Design the input shaft of a right-angle gearbox. A 4000 rpm motor turns it, and it drives a bronze worm wheel.
- Wheel: 24 teeth, normal module 2 (axial pitch of the worm 6.44 mm), throated for a right-handed two-start worm of 18 mm pitch diameter.
- Positions along the shaft, in mm, positive toward the motor: wheel's middle -42.9; 6000 bearing (bore 10) from -78 to -70; 6001 bearing (bore 12) from -19 to -11; 12 mm lip seal from -9.8 to -2.8.
- A coupling from 20 to 46 has a 10 mm opening with flats 7 apart. It must float by 1 mm and take no thrust. The motor's shaft ends at 33.3.
- The shaft goes in from the motor's end through a 27 mm tunnel; the 6000 is already in place.
- Peak thrust 550 N, either way. Runs in oil.

Sliding against bronze at 4000 rpm wants a hard, smooth flank over a tough core. I use 16MnCr5, turned, case-hardened to 60 HRC, then ground on the journals and polished on the flanks.

The mating wheel fixes the thread: two starts at a lead angle of 12.8 degrees, 22 mm over the tips, which passes the 27 mm tunnel. It is 26 long, centred on the wheel.

Thrust toward the motor goes through a 16 mm collar into the 6001. Thrust the other way goes through the step at -70 into the 6000. The front journal is 9.995, so it slides into its bearing blind. The 6001 is pressed on a 12.01 seat after passing the 11.98 seal track.

The shoulder at 19 leaves the coupling its 1 mm of float. The driving end has flats 6.85 apart, which slide into the 7 mm opening, and stops at 31.5, short of the motor's shaft.

The seal goes on over the driving end, and its relaxed lip measures about 11 mm. A short bevel that starts at 11.4 is wider than that, and its edge can cut the lip. So the bevel at 19 starts at 10 mm and rises to 11.98 over a length of 2.7 mm, which is a slope of 20 degrees. The steps behind the flats still stop the coupling at 19.

The part in CadQuery (millimetres):

```python
"""Worm."""

import math
import cadquery as cq

SLIP = 0.02
TIGHT = 0.01
BEARINGS = {"608": (8, 22, 7, 12.5), "6000": (10, 26, 8, 15.1), "6001": (12, 28, 8, 17.1), "6002": (15, 32, 9, 20.4), "6004": (20, 42, 12, 27)}
SPUR_MODULE, PINION_TEETH, GEAR_TEETH, BACKLASH = 1.5, 18, 48, 0.15
WORM_MODULE = 2
WORM_STARTS = 2
WORM_D = 18
WORM_L = 26
LEAD_ANGLE = math.degrees(math.asin(WORM_STARTS * WORM_MODULE / WORM_D))
WORM_PITCH = math.pi * WORM_MODULE / math.cos(math.radians(LEAD_ANGLE))
SPUR_CENTRES, COUNTER_RISE = SPUR_MODULE * (PINION_TEETH + GEAR_TEETH) / 2, 30
COUNTER = (-SPUR_CENTRES * math.cos(math.radians(COUNTER_RISE)), SPUR_CENTRES * math.sin(math.radians(COUNTER_RISE)))
WORM_FRONT, WORM_REAR, COUPLING_AT, COUPLING_L, DRIVE_D, DRIVE_FLATS = -70, -19, 20, 26, 10, 7
SHAFT_FLATS = DRIVE_FLATS - 0.15  # of worm and armature, which slide into the coupling
COUPLING_PLAY = 1  # the coupling floats between their shoulders, and passes none of the worm's thrust to the motor
WORM_SEAL = (12, 24, 7)
SEAL_LEAD_IN = 2.7  # length of the bevel that widens the seal's lip from the driving end to its track
PUSH = 0.005
SIDES = (1, -1)


def half_section(points):
    """A sketch through corners (radius, z), to be turned about Z."""
    return cq.Workplane("XZ").polyline(points).close()


def shaft(profile):
    """A solid shaft through corners (radius, z) from one end to the other."""
    return half_section([(0, profile[0][1]), *profile, (0, profile[-1][1])]).revolve(360, (0, 0), (0, 1))


SEAT_R = {name: (sizes[0] + TIGHT) / 2 for name, sizes in BEARINGS.items()}
WORM_TRACK_R = (WORM_SEAL[0] - SLIP) / 2
WORM_TIP, WORM_ROOT, WORM_LEAD = WORM_D / 2 + WORM_MODULE, WORM_D / 2 - 1.25 * WORM_MODULE, WORM_STARTS * WORM_PITCH
WORM_SPAN = (COUNTER[0] - WORM_L / 2, COUNTER[0] + WORM_L / 2)
WORM_SHOULDER = COUPLING_AT - COUPLING_PLAY
WORM_END = WORM_SHOULDER + COUPLING_L / 2 - 0.5
WORM_GROOVE = WORM_PITCH / 2 + BACKLASH - 2.5 * WORM_MODULE * math.tan(math.radians(20))  # its width at the root
WORM_NOSE_R, WORM_JOURNAL_END = (BEARINGS["6000"][0] - PUSH) / 2, WORM_REAR + BEARINGS["6001"][2]
WORM_PROFILE = [(4.5, WORM_FRONT - 8), (WORM_NOSE_R, WORM_FRONT - 7.5), (WORM_NOSE_R, WORM_FRONT), (WORM_ROOT - 0.1, WORM_FRONT), (WORM_ROOT - 0.1, WORM_SPAN[0]), (WORM_TIP, WORM_SPAN[0]), (WORM_TIP, WORM_SPAN[1]),
                (WORM_ROOT - 0.1, WORM_SPAN[1]), (WORM_ROOT - 0.1, WORM_REAR - 2), (8, WORM_REAR - 2), (8, WORM_REAR), (SEAT_R["6001"], WORM_REAR), (SEAT_R["6001"], WORM_JOURNAL_END),
                (WORM_TRACK_R, WORM_JOURNAL_END), (WORM_TRACK_R, WORM_SHOULDER - SEAL_LEAD_IN),
                (DRIVE_D / 2, WORM_SHOULDER), (DRIVE_D / 2, WORM_END - 0.5), (DRIVE_D / 2 - 0.5, WORM_END)]


def drive_flats(z0, z1, across=DRIVE_FLATS):
    """What is cut from a shaft's end to leave two flats for the coupling."""
    return (
        cq.Workplane("XY", origin=(0, 0, z0))
        .pushPoints([(s * (across + DRIVE_D) / 2, 0) for s in SIDES])
        .box(DRIVE_D, 2 * DRIVE_D, z1 - z0, centered=(True, True, False))
    )


flare = (WORM_TIP + 0.5 - WORM_ROOT) * math.tan(math.radians(20))
section = [(WORM_ROOT, -WORM_GROOVE / 2), (WORM_TIP + 0.5, -WORM_GROOVE / 2 - flare), (WORM_TIP + 0.5, WORM_GROOVE / 2 + flare), (WORM_ROOT, WORM_GROOVE / 2)]
helix = cq.Wire.makeHelix(WORM_LEAD, WORM_LEAD, WORM_D / 2)
groove = half_section(section).sweep(cq.Workplane(obj=helix), isFrenet=True).rotate((0, 0, 0), (0, 0, 1), 180)
blank = cq.Workplane("XY").cylinder(WORM_L + 2, WORM_TIP + 1)

worm = shaft(WORM_PROFILE)
for k in range(-4, 3):
    worm = worm.cut(groove.translate((0, 0, k * WORM_PITCH)).intersect(blank).translate((0, 0, COUNTER[0])))

result = worm.cut(drive_flats(WORM_SHOULDER, WORM_END, SHAFT_FLATS))
```
